A robot's hollow foot stands on a workshop floor. Its cables turn in the space inside, and this part closes that space from below.

- The opening is Ø354, in a flat face 10 mm above the floor.
- The foot has four M5 threads on Ø374, at 45° to its sides.
- Nothing may touch the floor, screw heads included. The foot is 410 mm across its sides, and nothing may stand out beyond them.
- Condensation must get out; fingers and coarse swarf must stay out.
- It carries no load but its own weight.
- 300 a year.

A flat disc is enough, so I cut it by laser from 1.9 mm mild steel and powder coat it. No tool is needed.

At Ø388 it overlaps the Ø354 opening by 17 mm all round and leaves 7 mm of steel outside the screw circle. The four screw holes are Ø5.5. With 5 mm screw heads the stack is 6.9 mm high, which leaves 3.1 mm to the floor.

Four Ø4 holes on Ø330 let water drain. They lie inside the opening, so the foot's rim doesn't cover them.

The part in FreeCAD (millimetres):

```python
"""Bottom cover. z = 0 is its underside, 8.1 mm above the floor; its top lies against the foot."""

import math
import FreeCAD as App
import Part
from FreeCAD import Vector

THIN = 1.9
CLEARANCE = {3: 3.4, 4: 4.5, 5: 5.5, 6: 6.6, 8: 9, 10: 11, 12: 13.5, 16: 17.5, 20: 22}
CENTRE = [(0, 0)]


def polar(radius, angle, centre=(0, 0)):
    return centre[0] + radius * math.cos(math.radians(angle)), centre[1] + radius * math.sin(math.radians(angle))


def bolt_circle(d, count, start=0, centre=(0, 0)):
    return [polar(d / 2, start + 360 * k / count, centre) for k in range(count)]


BOTTOM_D, BOTTOM_BOLTS, WEEP_D, WEEP_HOLES = 388, bolt_circle(374, 4, 45), 4, bolt_circle(330, 4)  # the cover shuts the hollow foot, and its weep holes let condensation out


def discs(d, thickness, spots=CENTRE):
    return [Part.makeCylinder(d / 2, thickness, Vector(x, y, 0)) for x, y in spots]


plate = discs(BOTTOM_D, THIN)[0]
openings = discs(CLEARANCE[5], THIN, BOTTOM_BOLTS) + discs(WEEP_D, THIN, WEEP_HOLES)
result = plate.cut(openings).Solids[0]
Part.show(result)
```
